A 225 g battery lies on a quadcopter's metal roof under two straps. It must not slide or chafe, and at full thrust it presses down with 24 N.

Datum: craft centre on the roof's top face, y rearward. The roof is 33 mm wide, but only 25 mm in the notches where the straps pass. Keep clear of these:

- screw heads, 5.7 mm across and 1.65 mm high, at (±13, 29) and (±13, 80);
- a camera mount that ends at y = -24.8;
- two 20 mm straps centred at y = 7 and 44, which cross under the roof and whose inner faces rise at x = ±14.5.

The roof has air holes that have to stay open: 5 mm round at (±5.3, -5), (±5.3, 8), (0, 20) and (±5, 44), slots 5 x 16 mm along y at (±5.5, 58), and one slot 14 x 4 mm, its length across the roof, at (0, -22.5).

No fasteners are available. Dry outdoor use; 5,000 a year.

Grip and cushioning in a flat piece mean rubber sheet. I take 2 mm self-adhesive sheet, cut on a steel-rule die, so the outline and all holes come in one stroke and no fastener is needed.

The pad runs from y = -18 to 76, between the roof's front slot and the last pair of screws, to spread the pack's load. Over the 1,900 mm² that rest on the roof the 24 N presses with about 0.013 MPa, so the load doesn't set the thickness. The screw heads do: 2 mm carries the pack 0.35 mm above them, and evens out the surface.

It is 32 mm wide where nothing is in the way. Beside the straps it narrows to 28 mm, half a millimetre clear of each strap's inner face. There it overhangs the notched roof by 1.5 mm a side; talc on that strip's bare adhesive keeps the straps from sticking to it. Round the middle screws it narrows to 19 mm, 0.65 mm clear of the heads, and the rear end tapers to 18 mm before the last pair. The pack lies on the pad and would shut every vent with closed sides. So channels 5 mm wide, cut right through, run from the vents out to the pad's edge: forward from the two at y = -5, to one side from the one at y = 20, and outward from the two slots. They are only as high as the pad, 2 mm, so they pass less air than the bare holes would, but they keep them open.

No pad can open the roof's four holes at y = 8 and 44, or the first 4 mm of its slots, since the straps cross them under the roof. I ask the roof's designer to move the pair at y = 8 to (±10, -17), just in front of the pad, the pair at y = 44 to (±5.3, -12), and the slots 4 mm back, to y = 62. The pad is drawn to suit: its front channels take in the pair at y = -12, and its slots lie at y = 62. The front strap also laps the pair at y = -5, but only by 0.5 mm.

The model, in CadQuery:

```python
"""Battery pad."""

import cadquery as cq

POST_Y = 29
STRAP_W = 20
STRAP_YS = (7, 44)
PAD_T, VENT_HOLE, VENT_SLOT = 2, 5, 16


def both_sides(half):
    """The corners of the half at x >= 0, and their mirror images."""
    return [*half, *[(-x, y, *rest) for x, y, *rest in reversed(half) if x]]


def pairs(*points):
    return [(side * x, y) for x, y in points for side in (1, -1)]


def outline(corners, thickness):
    """A plate inside the corners (x, y, radius)."""
    plate = cq.Workplane("XY").polyline([(x, y) for x, y, _ in corners]).close().extrude(thickness)
    for radius in sorted({r for _, _, r in corners}):
        spots = [cq.Vector(x, y, thickness / 2) for x, y, r in corners if r == radius]
        plate = (
            plate.edges("|Z")
            .filter(lambda e: any((e.Center() - spot).Length < 0.01 for spot in spots))
            .fillet(radius)
        )
    return plate


PAD_SLOTS = pairs((5.5, 62))  # behind the rear strap
CHANNEL_L = 20  # runs out past the pad's edge, so that the pack can't shut the vents
FRONT_CHANNELS = pairs((5.3, -12.5))  # from the vents at y = -5
SIDE_CHANNELS = [(7.5, 20)] + pairs((14.5, 62))  # from the vent at y = 20 and from the slots

edge, front, rear = 16, STRAP_YS[0] - STRAP_W / 2, STRAP_YS[1] + STRAP_W / 2
half = [(0, -19, 4), (edge, -9, 2), (edge, front - 2, 1), (14, front, 1), (14, POST_Y - 8, 1), (9.5, POST_Y - 3.5, 2), (9.5, POST_Y + 3.5, 2), (14, POST_Y + 8, 1),
        (14, rear, 1), (edge, rear + 2, 1), (edge, 66, 2), (9, 76, 2)]
pad = (
    outline(both_sides(half), PAD_T)
    .pushPoints(PAD_SLOTS)
    .slot2D(VENT_SLOT, VENT_HOLE, 90)
    .cutBlind(PAD_T)
    .pushPoints(FRONT_CHANNELS)
    .slot2D(CHANNEL_L, VENT_HOLE, 90)
    .cutBlind(PAD_T)
    .pushPoints(SIDE_CHANNELS)
    .slot2D(CHANNEL_L, VENT_HOLE)
    .cutBlind(PAD_T)
)

result = pad
```
